- Job: hold the two side plates of a small tube conveyor parallel, 74 mm apart, and give other parts something to screw to.
- Side plates: 8 mm thick, each with a 5.5 mm hole on the spacer's axis for an M5 x 16 screw.
- At three places the spacer stands on a deck 11 mm below that axis; an M5 x 25 screw comes up through the 12 mm deck, midway between the plates.
- At two places a belt support rests 11 mm above the axis; an M5 screw comes down from it, midway between the plates, and reaches 11 mm into the spacer.
- Three more places only tie the plates together. One piece must serve all eight.
- The belt pulls 26 N at most. Indoors, wiped with disinfectant.
- 800 a year.

One piece for eight places means flat faces 11 mm above and below the axis, so a 22 mm square bar fits without milling. It is 6061-T6, sawn to 74 mm; that length sets the plates' distance, and square ends keep them parallel.

Each end has an M5 thread 10 mm deep. The side screws reach 8 mm into it. A third M5 thread runs right across the middle, so the same hole takes a screw from the deck below or from the belt support above. The end holes are drilled 12.4 mm deep, which leaves 49.2 mm of solid bar between them for the cross thread.

The 26 N belt pull is small for M5 screws, so the section follows from the seats and not from strength. A thin anodised layer stands up to wiping.

CAD program (CadQuery, mm):

```python
"""Spacer."""

import cadquery as cq

PITCH = {2: 0.4, 2.5: 0.45, 3: 0.5, 4: 0.7, 5: 0.8, 6: 1, 8: 1.25, 10: 1.5, 12: 1.75}
SIDE_GAP = 74
SPACER = 22


def tapped(body, face, m, depth, spare=3):
    """Blind tapped hole in the middle of a face, drilled so many pitches deeper."""
    body = body.faces(face).workplane(origin=(0, 0, 0)).hole(m, depth)
    return (
        body.faces(face)
        .workplane(origin=(0, 0, 0))
        .hole(m - PITCH[m], depth + spare * PITCH[m])
    )


spacer = cq.Workplane("XY").box(SPACER, SPACER, SIDE_GAP)
for side in ("<Z", ">Z"):
    spacer = tapped(spacer, side, 5, 10)
spacer = spacer.faces(">Y").workplane(origin=(0, 0, 0)).hole(5)

result = spacer
```
